The rollers of a crossed roller bearing go in through a radial hole in its inner ring. This part then closes the hole and completes the track. Radii are from the bearing's axis, heights from the track's middle plane.

- Hole: 8 mm diameter, from radius 33 to the ring's outside at radius 42.
- At its inner end lies a keyway, 10 mm wide, with its floor at radius 33. The ring's bore is at radius 32, and nothing may stand inside it.
- Rollers, 5.5 x 5.3 mm, cross at 45° with their centres at radius 42.5, height 0. One can press with 1.4 kN, about 1.0 kN of it toward the axis.
- Lock: a taper pin, 3 x 12 mm, 1 in 50, parallel to the axis at radius 35.8. Its large end is at height -5.3 mm.
- A roller must feel no step. One is needed per bearing, 3,000 a year.

Rollers run over this part as they do over the ring, so it is the same 100Cr6, hardened to 60 HRC. It is turned from bar; the flats and the V are milled and the pin hole is drilled and taper-reamed, 0.1 mm undersize, while soft.

The shank is ground to its own hole with 0.004 mm of play. With the plug in place, the pin hole is then honed with a diamond tool to its 1 in 50 taper, through the hard ring and plug together: holes finished apart would not line up, and the pin would leave the plug loose. The head is 11 mm round, cut to 9.9 mm across flats, and 1 mm thick, so it fills the keyway's depth without standing into the bore. It stops the plug going too far out, and its flats turn the V into line.

Nothing but the pin stops the rollers pushing the plug inward. In double shear it sees 1,000/(2 x 7.07) = 71 MPa.

To avoid a step, the V is ground together with the ring's track once the plug is pinned in, and the two stay a pair. The thin place is between pin hole and V, where 0.9 mm remains.

The model, in OpenSCAD:

```openscad
// Loading plug. Lies along X as it does in the inner ring. It is as hard as the track, and is pinned in and ground with the ring, so that its V is flush.

$fn = 96;
eps = 0.01;

LEAD_IN = 0.3;  // chamfer of seats and spigots
HOLE_EDGE = 0.2;  // chamfer of holes
DRILL_POINT = 140;
PIN_D = 3;  // ISO 2339 taper pin, by its small end
PIN_L = 12;
PIN_TAPER = 1 / 50;
INNER_D = 84;
INNER_BORE = 64;
INNER_GAP = 1;
TRACK_D = 85;  // the rollers' circle, from the outer ring's rear face
TRACK_Z = 6.5;
ROLLER_D = 5.5;
TRACK_HALF = ROLLER_D / sqrt(2);  // half the diagonal of the square track
RELIEF_W = 1;  // for the grinding wheel, beyond the corner of each V
RELIEF_DEPTH = 0.3;
INNER_TRACK_Z = TRACK_Z - INNER_GAP;
PLUG_D = 8;
PLUG_PLAY = 0.004;  // ground to suit its hole
PLUG_HEAD_D = 11;
PLUG_HEAD_H = 1;
KEYWAY_W = 10;  // in the inner ring's bore: it stops the plug's head and clocks it by its flats
KEY_PLAY = 0.1;
PLUG_FROM = INNER_BORE / 2;
PLUG_TO = INNER_D / 2;
PIN_R = 35.8;
PIN_SINK = 0.2;
PIN_HOLE_DEPTH = 13;

// Half the section of a turned piece, through corners given as [diameter, z].
module section(corners) {
    polygon([for (c = corners) [c[0] / 2, c[1]]]);
}

// Height of a drill's point.
function point_of(d) = d / 2 / tan(DRILL_POINT / 2);

// The section of the inner ring's V track with its relief.
module track() {
    translate([TRACK_D / 2, 0]) {
        rotate(45) square(ROLLER_D, center = true);
        translate([-TRACK_HALF - RELIEF_DEPTH, -RELIEF_W / 2])
            square([TRACK_HALF + RELIEF_DEPTH, RELIEF_W]);
    }
}

// Diameter of the taper pin and its hole, at z from the inner ring's rear face.
function pin_size(z) = PIN_D + (PIN_SINK + PIN_L - z) * PIN_TAPER;

// The tapered hole through inner ring and plug, about its own axis and from the ring's rear face.
module pin_hole() {
    rotate_extrude()
        section([
            [0, 0],
            [pin_size(0) + 2 * HOLE_EDGE, 0],
            [pin_size(HOLE_EDGE), HOLE_EDGE],
            [PIN_D, PIN_SINK + PIN_L],
            [PIN_D, PIN_HOLE_DEPTH],
            [0, PIN_HOLE_DEPTH + point_of(PIN_D)]
        ]);
}

// The flatted head and the chamfered spigot, standing on the head.
module blank() {
    length = PLUG_TO - PLUG_FROM;
    d = PLUG_D - PLUG_PLAY;

    linear_extrude(PLUG_HEAD_H)
        intersection() {
            circle(d = PLUG_HEAD_D);
            square([KEYWAY_W - KEY_PLAY, PLUG_HEAD_D + 2 * eps], center = true);
        }
    rotate_extrude()
        section([
            [0, PLUG_HEAD_H / 2],
            [d, PLUG_HEAD_H / 2],
            [d, length - LEAD_IN],
            [d - 2 * LEAD_IN, length],
            [0, length]
        ]);
}

module plug() {
    difference() {
        translate([PLUG_FROM, 0, 0]) rotate([90, 0, 90]) blank();
        rotate_extrude($fn = 720) track();
        translate([PIN_R, 0, -INNER_TRACK_Z]) pin_hole();
    }
}

plug();
```
